A foam carrying case for a drone opens like a book and lies flat, both halves side by side on the ground. Two hinges join the halves along the rear edge. We need 6,000 hinges a year, and they must be very cheap.

Work from the middle between the halves, with the case open. The outer walls are then 4 mm apart and the rims level. Each rear wall is at least 22 mm thick at the rim, and each hinge has 200 mm of straight edge. Seats and slots can be moulded into the foam. Shut, the rims must meet face to face, so nothing may stand above them.

The loaded lid weighs about 2 kg. Expect 2,000 openings, some in frost, and mud and grit at any time.

Pins and knuckles would clog with grit and need assembly. A living hinge has no moving parts, and polypropylene bends many times without cracking. The section is the same all along, so it is extruded and cut to length, with no mould. Extrusion lays the molecules along the web, though, and it lasts only if they lie across it. So each strip is folded shut a few times while the web is still warm from the die, which stretches it crosswise. The life of strips made this way is to be tested, in frost too.

The strip is 44 mm wide, 176 mm long and 1.5 mm thick, and lies flush in seats in both rims. In the middle it thins to a web 0.5 mm thick and 1.5 mm wide, on the upper face, so the leaves fold flat against each other and the rims meet.

Screws don't hold in foam. Each leaf has a keel instead, 13 mm from the middle, which puts it 11 mm inside the wall's outer face. It is 1.4 mm thick and reaches 16 mm below the leaf. Two rows of barbs, 0.8 mm on each side, slope toward the tip: the keel pushes in easily, and the foam closes behind the barbs. Spread over 176 mm, the lid's weight stays light on the foam.

The part in FreeCAD (millimetres):

```python
"""Case hinge. A living hinge; its two keels are pushed into slots in the foam, which closes behind their barbs."""

import FreeCAD as App
import Part
from FreeCAD import Vector

CASE_HINGE = (176, 44, 1.5)
HINGE_WEB = 0.5
KEEL_Y, KEEL_H, KEEL_T, BARB, BARB_ZS = 13, 16, 1.4, 0.8, (7, 13)


def whole(half):
    """An outline from its half at +x."""
    return [*half, *((-x, y) for x, y in reversed(half))]


def case_hinge_section():
    _, width, thick = CASE_HINGE
    flank = [point for z in BARB_ZS for point in ((KEEL_T / 2, -z), (KEEL_T / 2 + BARB, -z), (KEEL_T / 2, -z - 3))][:-1] + [(0.3, -thick - KEEL_H)]
    keel = whole([(KEEL_T / 2, -thick), *flank])
    return whole([(width / 2, 0), (width / 2, -thick), *((KEEL_Y + y, z) for y, z in keel), (1.9, -thick), (0.75, -HINGE_WEB)])


section = case_hinge_section()
length = CASE_HINGE[0]

points = [Vector(-length / 2, y, z) for y, z in section]
strip = Part.Face(Part.makePolygon(points + points[:1])).extrude(Vector(length, 0, 0))

result = strip
Part.show(result)
```
